The upper half of a reactor's core is insulated from the earthed lower half by spacers. Your part bonds the two, 20,000 times a year.

Two M4 bolts pass through the core's flat rear face, one in each half, 89 mm apart on a vertical line. A steel bush, 6.4 mm across, will press your part against the core at each bolt. The core's sheets have an insulating coat, so the current passes from your part through these bushes and the bolts; at the front, more bushes on the same bolts bite through the coat. Between the bolts it must pass through a plastic bobbin 63 mm long, which is already on the core's leg. The bobbin leaves 0.9 mm behind the leg when pushed to the rear. Its bore ends 5 mm outward of the bolts' line and 18 mm inward.

The bond should match a 10 AWG wire, 5.3 mm². It sits in 40 °C cabinet air beside a coil at up to 175 °C, and gets varnished after the bolts are tight. The upper half may shift slightly as it is pressed down before tightening.

The 0.9 mm behind the leg rules out a round wire, so this is a flat strip of copper, pierced and blanked in one die and then tinned so that the contacts stay clean. At 0.4 mm it slides in with play to spare. A width of 14 mm then gives 5.6 mm², a little over 10 AWG. Beside the bolt holes this falls to 3.8 mm², but only for a few millimetres.

The bobbin leaves just 5 mm outward of the bolts, so the strip goes 4 mm that way and 10 mm inward. It also runs 4 mm past each hole's centre, enough to lie under the whole bush. The holes are 4.5 mm for M4 bolts, which lets the upper half settle before the nuts are tightened. Corners of 1 mm radius help it slide down past the bobbin.

The part in CadQuery (millimetres):

```python
"""Earth strip, laid flat: Y is the bolts' line, with the origin midway between the bolts, and +X is outward."""

import cadquery as cq

LOW_BOLT_Z = 21
TOP_BOLT_Z = 110
BOLT_HOLE = 4.5
STRIP_W, STRIP_T, STRIP_EDGE, STRIP_R = 14, 0.4, 4, 1  # the section of 10 AWG
STRIP_SPAN = TOP_BOLT_Z - LOW_BOLT_Z

strip = (
    cq.Workplane("XY")
    .center(STRIP_EDGE - STRIP_W / 2, 0)
    .rect(STRIP_W, STRIP_SPAN + 2 * STRIP_EDGE)
    .extrude(STRIP_T)
    .edges("|Z")
    .fillet(STRIP_R)
)
bolt_holes = (
    cq.Workplane("XY")
    .pushPoints([(0, -STRIP_SPAN / 2), (0, STRIP_SPAN / 2)])
    .circle(BOLT_HOLE / 2)
    .extrude(STRIP_T)
)

result = strip.cut(bolt_holes)
```
